This part moves the air that draws liquid into a pipette's tip. 200 µL must take no more than 17 mm of travel, and one motor step of 0.0104 mm no more than 0.2 µL. The volume error allowed is 0.8%.

Heights count from the middle of the seal, a fixed O-ring of 3.8 x 1.5 mm in a gland 6.65 mm across. Above it are two guide bushes with 4.2 mm bores. Below, the cylinder narrows to 4.3 mm at -27 mm and closes in further from there.

An iron core sits on top. Its shoulder is 24 mm above the seal at home; its stem is 4 mm long and 2.06 mm over the knurl. From home the pair goes up 17.5 mm and down 5 mm, pushed with up to 12 N.

It meets sample vapour, is washed and thinly greased, and is autoclaved at 121 °C for 20 minutes. Quantity: 10,000 a year.

Diameter decides both volume and seal. At 4 mm the area is 12.57 mm², so 200 µL takes 200 / 12.57 = 15.9 mm, and a step moves 0.13 µL. The O-ring's cord is squeezed from 1.5 to (6.65 - 4) / 2 = 1.325 mm, about 12%.

It is turned from 316 stainless, which bears the autoclave and washing, then ground and polished. A change of 0.01 mm in diameter along the piston would shift the volume by 0.5%, most of the error allowed, and a rough surface would wear the ring.

The length is 44.5 mm. At the top of the stroke the full diameter still reaches 2.2 mm below the seal's middle; at the bottom the end stops 1.5 mm above the point where the cylinder closes in.

The lower end tapers to 3.4 mm, so it enters the ring without cutting it. The upper end has a 2 mm hole for the core's knurled stem, 5.5 mm deep, so that the shoulder seats before the stem bottoms.

The model, in CadQuery:

```python
"""Piston, upright. Here z = 0 is its upper end, under the core's shoulder: 24 mm above the seal's middle at home."""

import cadquery as cq

PISTON_D = 4
PISTON_L = 44.5
STEM_D = 2
PISTON_NOSE, PISTON_DRILL, MOUTH = (0.3, 0.8), 5.5, 0.2  # the seal's lead-in; depth and chamfer of the stem's hole

r, hole = PISTON_D / 2, STEM_D / 2

result = (
    cq.Workplane("XZ")
    .polyline([
        (0, -PISTON_L),
        (r - PISTON_NOSE[0], -PISTON_L),
        (r, PISTON_NOSE[1] - PISTON_L),
        (r, 0),
        (hole + MOUTH, 0),
        (hole, -MOUTH),
        (hole, -PISTON_DRILL),
        (0, -PISTON_DRILL - 0.6),
    ])
    .close()
    .revolve(360, (0, 0, 0), (0, 1, 0))
)
```
